Two 3 mm dowels, 16 mm apart on a level line, sit in stepped holes in the flat front of an aluminium gripper body. Their ends lie 2.0 mm below that face. This part keeps them from working out under vibration, and comes off when a fitter changes the jaws. One M2.5 countersunk screw, with a head 4.7 mm across, holds it from a tapped hole midway between the dowels and 1.5 mm below their line. Neither part nor screw may stand above the face. The body's wall is 4.9 mm thick there, and a recess will be milled in it to suit. The dowels fit tightly, so they press on it only lightly. The gripper works in plastic dust at up to 80 °C; 1,000 are made a year.

With almost no load, the task is to reach over both dowels and still seat one flush screw. A strip just wide enough for the dowels, 4.2 mm, is narrower than the 5.3 mm countersink. A third corner 8 mm below their line makes a triangle with metal all round the head; the narrowest place, above it, is about 0.8 mm.

The corners have a radius of 2.1 mm, so they cover the 3 mm dowels fully. A thickness of 1.5 mm takes the 1.3 mm deep countersink, lies flush and leaves the dowels 0.5 mm of end play.

It is milled from 6061-T6 sheet, since a thousand a year of so simple an outline does not call for a press tool, and is anodised blue. The lower edge has a 0.3 mm chamfer to lead it into the recess; the outer edge is broken by 0.15 mm.

CAD program (FreeCAD, mm):

```python
"""Cover."""

import math

import FreeCAD as App
import Part
from FreeCAD import Vector

SINK_ANGLE = 90
EDGE_BREAK = 0.3
PIVOT_X, PIVOT_Z = 8, 31
COVER_R = 2.1
COVER_CHAMFER = 0.15
COVER_T = 1.5
SCREW_Z, SINK_D = 29.5, 5.3
SCREW_CLEAR = 2.7
COVER_CORNERS = [(-PIVOT_X, PIVOT_Z), (0, PIVOT_Z - PIVOT_X), (PIVOT_X, PIVOT_Z)]


def cover_outline(radius):
    """The cover or its pocket, about the screw."""
    points = [Vector(x, z - SCREW_Z, 0) for x, z in COVER_CORNERS]
    triangle = Part.Face(Part.makePolygon(points + points[:1]))
    return triangle.makeOffset2D(radius)


def edges_at(shape, z):
    """The edges that lie at height z."""
    return [e for e in shape.Edges if abs(e.CenterOfMass.z - z) < 1e-4]


outline = cover_outline(COVER_R)
cover = outline.extrude(Vector(0, 0, -COVER_T))
cover = cover.makeChamfer(COVER_CHAMFER, edges_at(cover, 0))
cover = cover.makeChamfer(EDGE_BREAK, edges_at(cover, -COVER_T))  # lead-in

down = Vector(0, 0, -1)
sink_depth = (SINK_D - SCREW_CLEAR) / 2 / math.tan(math.radians(SINK_ANGLE / 2))
cover = cover.cut(Part.makeCylinder(SCREW_CLEAR / 2, COVER_T, Vector(0, 0, 0), down))
cover = cover.cut(Part.makeCone(SINK_D / 2, SCREW_CLEAR / 2, sink_depth, Vector(0, 0, 0), down))

result = cover.removeSplitter()
Part.show(result)
```
